This is the control panel at each end of a pallet shuttle, 240 a year. It lies on a steel end plate. Take x from the middle and z above the rail.

It carries two 22 mm push buttons at -58/134 and 30/131, which clamp a 3 mm wall, and a 16 mm lamp at -3/138. The end plate is open behind these, from x -76 to 48 above z 115. A code reader sits at 96.5/127, with M4 screws at ±14 mm across and its cable in the middle, through an 18 mm hole in the end plate. Sensor leads 5 mm thick leave the end plate at ±131/114.

The end plate has M5 threads at ±151/129 and M3 at -92/143, -92/116 and 59/141. Covers leave 324 mm of width. Above z 149.5 the lid's lip hangs 4.5 mm in front of the end plate. People press the buttons by hand.

The buttons set the thickness: 3 mm. That also passes behind the lid's lip with 1.5 mm to spare. Behind the buttons there is no end plate, so the panel has to take the push of a hand by itself; 3 mm of 5052 aluminium over an opening 124 mm wide does that.

It is a flat laser-cut blank, 320 x 48 mm, which leaves 2 mm to the cover on each side. Its edges are broken, since hands reach it, and it is powder-coated.

The holes are 22.3 mm for the buttons, 16.3 for the lamp and 18 for the reader's cable. At x ±131 two notches, 11 mm wide, open downward. The sensor leads can be laid into them from below, so the panel comes off without unplugging anything there. Two M5 and three M3 screws hold it, and the reader's two M4 screws clamp it from behind the end plate.

The model, in CadQuery:

```python
"""Bay panel, seen from in front: y is the height above the rail, and z = 0 is the back, which lies on the end plate."""

import cadquery as cq

CLEAR = {3: 3.4, 4: 4.5, 5: 5.5, 6: 6.6, 8: 9, 10: 11}
SIDES = (1, -1)
BAY_T, BAY_X, BAY_Z = 3, 160, (103, 151)
BAY_SCREWS, BAY_SMALL_SCREWS = [(-151, 129), (151, 129)], [(-92, 143), (-92, 116), (59, 141)]
BAY_NOTCH = (131, 114, 11)  # x, z, width
STOP_XZ, LAMP_XZ, RESET_XZ, PANEL_HOLE, LAMP_HOLE = (-58, 134), (-3, 138), (30, 131), 22.3, 16.3
SCANNER_XZ = (96.5, 127)
SCANNER_SCREW = 14
CABLE_HOLE = 18


def pair(at, du=0, dv=0):
    return [(at[0] + k * du, at[1] + k * dv) for k in SIDES]


SCANNER_SCREWS = pair(SCANNER_XZ, du=SCANNER_SCREW)


def make_bay_panel():
    x, z, width = BAY_NOTCH
    return (
        cq.Workplane("XY")
        .center(0, sum(BAY_Z) / 2)
        .rect(2 * BAY_X, BAY_Z[1] - BAY_Z[0])
        .extrude(BAY_T)
        .edges("|Z")
        .fillet(3)
        .faces(">Z")
        .workplane(origin=(0, 0, BAY_T))
        .pushPoints(pair((0, z - 10), du=x))
        .slot2D(20 + width, width, 90)
        .cutBlind(-BAY_T)
        .pushPoints([STOP_XZ, RESET_XZ])
        .hole(PANEL_HOLE)
        .pushPoints([LAMP_XZ])
        .hole(LAMP_HOLE)
        .pushPoints([SCANNER_XZ])
        .hole(CABLE_HOLE)
        .pushPoints(BAY_SCREWS)
        .hole(CLEAR[5])
        .pushPoints(SCANNER_SCREWS)
        .hole(CLEAR[4])
        .pushPoints(BAY_SMALL_SCREWS)
        .hole(CLEAR[3])
    )


result = make_bay_panel()
```
